Two rope sheaves share an axle across the tip of a hollow arm, and stand off centre. On the wide side something must fill the space to the wall. Distances count from the outer face of the last bearing.

- Bearing: inner ring 17 to 22.8 mm in diameter, standing still. Its outer ring begins at 23.2 mm and turns with the sheave, whose side is flush with it.
- Axle: 16.97 mm in diameter.
- Arm wall: inner face at 41 mm, 3 mm thick. Outside it lie a 30 mm washer and an M16 nut, which clamps the whole row.
- The rope loads the axle with 2.2 kN across; this piece takes the clamping only.
- 80 a year, greased, indoors.

The piece has to press on a narrow ring at one end and on a thin wall at the other, so it is stepped.

The nose is 22 mm in diameter: it bears on the inner ring and stays off the outer one. It is 3 mm long, which keeps the wider body clear of the turning sheave. The body is 30 mm, the same as the washer outside, so the 3 mm wall is gripped between two equal faces and is not dished by the nut. A plain 22 mm tube would press on the wall well inside the washer's edge.

The length of 41 mm sets where the sheaves run, so the end is faced to size after parting off. The 17.2 mm bore slides over the axle.

Free-cutting steel turns quickly, and is stiff enough to keep the clamping tight. The edges of both end faces have 0.3 mm chamfers, so that no burr tilts the bearing.

CAD program (CadQuery, mm):

```python
"""Tip spacer. Its nose bears on the inner ring; its body backs the arm's wall under the washer."""

import cadquery as cq

OUTER_W = 100
OUTER_WALL = 3
OUTER_IN = OUTER_W - 2 * OUTER_WALL
SHEAVE_AT = 7
SHEAVE_BEARING = (17, 35, 10)  # 6003
AXLE_WASHER = (30, 17, 3)
SPACER_D, SPACER_L, SPACER_BORE, SPACER_NOSE = 22, 6, 17.2, 3
BEARING_OUT = SPACER_L / 2 + SHEAVE_BEARING[2]
TIP_SHIFT = -SHEAVE_AT  # the tip sheaves stand half a pitch aside, so that the rope meets each groove at 4 degrees at most
TIP_SPACER_D, TIP_SPACER_L = AXLE_WASHER[0], OUTER_IN / 2 - BEARING_OUT - TIP_SHIFT


spacer = (
    cq.Workplane("XY")
    .circle(SPACER_D / 2)
    .extrude(SPACER_NOSE)
    .faces(">Z")
    .workplane()
    .circle(TIP_SPACER_D / 2)
    .extrude(TIP_SPACER_L - SPACER_NOSE)
    .faces(">Z")
    .workplane()
    .hole(SPACER_BORE)
    .faces("<Z or >Z")
    .edges()
    .chamfer(0.3)
)

result = spacer
```
